A drone's arm folds sideways by 130 degrees. This is the half of the joint that moves with the rotor. Datum: the arm's axis at the parting face; x toward the rotor, y toward the folding side, z up.
- The fixed half has a flat face at x = 0, 43 mm across, and a fork with a 14.2 mm gap. Its 5 mm vertical pin stands at y = 13. A 5 x 6 x 12 mm friction ring goes round the pin.
- A locking sleeve pulls this half in by a 45 degree seat, from 43 mm diameter at x = 15 to 39 mm at x = 17, with 1,060 N. It then slides back to x = 69 over anything up to 39 mm.
- The arm tube is 35 mm outside and starts at x = 11.
- A 6 mm snap button at x = 27.3 and its rivet at x = 61 sit underneath, 30 degrees from straight down toward -y.
- Three leads pass along the axis in a 13 mm bush.
- Bending: 39 N m at most.
- 1,600 a year, outdoors.

Most of the part is round and must be concentric, so it is turned from 6061-T6 from both ends; the tongue is then milled. The flat face and the 45 degree seat take the flight load, which keeps it off the pin.

The tongue is 14 mm high, with a 5 mm knuckle radius round a 6 mm eye for the friction ring. Above and below it, an 8 mm radius is cleared for the fork. Beyond the pin the body is cut back at 65 degrees, half of the fold's angle.

The socket is bored 35.1 mm and takes 57 mm of tube, which leaves 0.05 mm for glue all round. Its outside stays at 39 mm so the sleeve can pass. The wall is 1.95 mm and the section modulus 2,003 mm³, so 39 N m gives 20 MPa away from the holes. Two rivets at x = 37 back up the bond. The button has a 6.8 mm hole, and the bush a 13 mm way.

The part in build123d (millimetres):

```python
"""Outer hinge."""

import math
from build123d import *

TUBE_D = 35
BOND = 0.1  # on the diameter of a bonded socket
RIVET_HOLE = 3.3
RIVET_SEAT = 6.8
RIVET_R = 19.1
SOCKET_D = 39
SOCKET_FLOOR = 11
OUTER_L = 68
OUTER_RIVET = 37
FOLD = 130
PIN_Y = 13
KNUCKLE_R = 5
KNUCKLE_BLEND = 3.2
KNUCKLE_ROOM = 8
TONGUE_W = 14
EYE_D = 6
WAY_D = 13
PILOT_D, COLLAR_END = 43, 15  # the outer half's collar ends in a 45 degree seat
SLEEVE_TO = 24
CATCH_D = 6
CATCH_HOLE = 6.8
CATCH_GAP = 0.3
CATCH_ROLL = -120
CATCH_AT = SLEEVE_TO + CATCH_GAP + CATCH_D / 2
CATCH_RIVET = 61


def sin(angle):
    return math.sin(math.radians(angle))


def cos(angle):
    return math.cos(math.radians(angle))


def tan(angle):
    return math.tan(math.radians(angle))


def polar(r, angle, across=0):
    """A point r along a direction and some way to the left of it."""
    return r * cos(angle) - across * sin(angle), r * sin(angle) + across * cos(angle)


def turned(points):
    """A solid of revolution about z, from (diameter, z) rows."""
    with BuildPart(mode=Mode.PRIVATE) as part:
        with BuildSketch(Plane.XZ):
            Polygon(*[(d / 2, z) for d, z in points], align=None)
        revolve(axis=Axis.Z)
    return part.part


def rivet_at(x, roll):
    """The plane of a rivet's head on an arm, facing out: roll 0 is +y, 90 is up."""
    return Plane((x, *polar(RIVET_R, roll)), x_dir=(1, 0, 0), z_dir=(0, *polar(1, roll)))


def rivet_hole():
    return turned([(0, 3), (RIVET_SEAT, 3), (RIVET_SEAT, 0), (RIVET_HOLE, (RIVET_HOLE - RIVET_SEAT) / 2 / tan(59)), (RIVET_HOLE, -5), (0, -5)])


def collar_seat(d):
    return d, COLLAR_END + (PILOT_D - d) / 2


def outer_hinge_profile():
    """The turned outside of the outer half, as (diameter, x) from its knuckle to its socket's mouth: collar, seat and socket."""
    return [(PILOT_D, -KNUCKLE_R), collar_seat(PILOT_D), collar_seat(SOCKET_D), (SOCKET_D, OUTER_L - 1.5), (SOCKET_D - 1, OUTER_L)]


def knuckle_outline(side):
    """A hinge half seen along its pin: butt face, knuckle and the relief that lets it fold. side -1 is the inner half."""
    with BuildSketch(mode=Mode.PRIVATE) as outline:
        reach = 13
        Polygon((0, -30), (0, PIN_Y), (side * reach * tan(FOLD / 2), PIN_Y + reach), (side * 80, PIN_Y + reach), (side * 80, -30), align=None)
        with Locations((0, PIN_Y)):
            Circle(KNUCKLE_R)
        fillet([v for v in outline.vertices() if abs(math.hypot(v.X, v.Y - PIN_Y) - KNUCKLE_R) < 0.01 and side * v.X > -0.01], KNUCKLE_BLEND)
    return outline.sketch


def hinge_half(side, profile, rivets):
    """What both halves share: socket, cable way, knuckle and two rivet holes."""
    mouth, bore = profile[-1][1], TUBE_D + BOND
    with BuildPart(mode=Mode.PRIVATE) as half:
        with BuildSketch():
            Polygon(*[(x, d / 2) for d, x in [*profile, (bore + 1, mouth), (bore, mouth - side * 0.5), (bore, side * SOCKET_FLOOR),
                                             (WAY_D, side * SOCKET_FLOOR), (WAY_D, -side * KNUCKLE_R)]], align=None)
        revolve(axis=Axis.X)
        extrude(knuckle_outline(side), amount=30, both=True, mode=Mode.INTERSECT)
        with Locations(*[rivet_at(side * rivets, roll) for roll in (0, 180)]):
            add(rivet_hole(), mode=Mode.SUBTRACT)
    return half.part


with BuildPart() as hinge:
    add(hinge_half(1, outer_hinge_profile(), OUTER_RIVET))
    for side in (1, -1):  # room for the fork each side of the tongue
        with BuildSketch(Plane.XY.offset(side * TONGUE_W / 2)):
            with Locations((0, PIN_Y)):
                Circle(KNUCKLE_ROOM)
        extrude(amount=side * 20, mode=Mode.SUBTRACT)
    with Locations((0, PIN_Y, 0)):
        Cylinder(EYE_D / 2, 50, mode=Mode.SUBTRACT)
    with Locations(rivet_at(CATCH_AT, CATCH_ROLL)):  # the snap button and its rivet
        Cylinder(CATCH_HOLE / 2, 8, mode=Mode.SUBTRACT)
    with Locations(rivet_at(CATCH_RIVET, CATCH_ROLL)):
        add(rivet_hole(), mode=Mode.SUBTRACT)

result = hinge.part
```
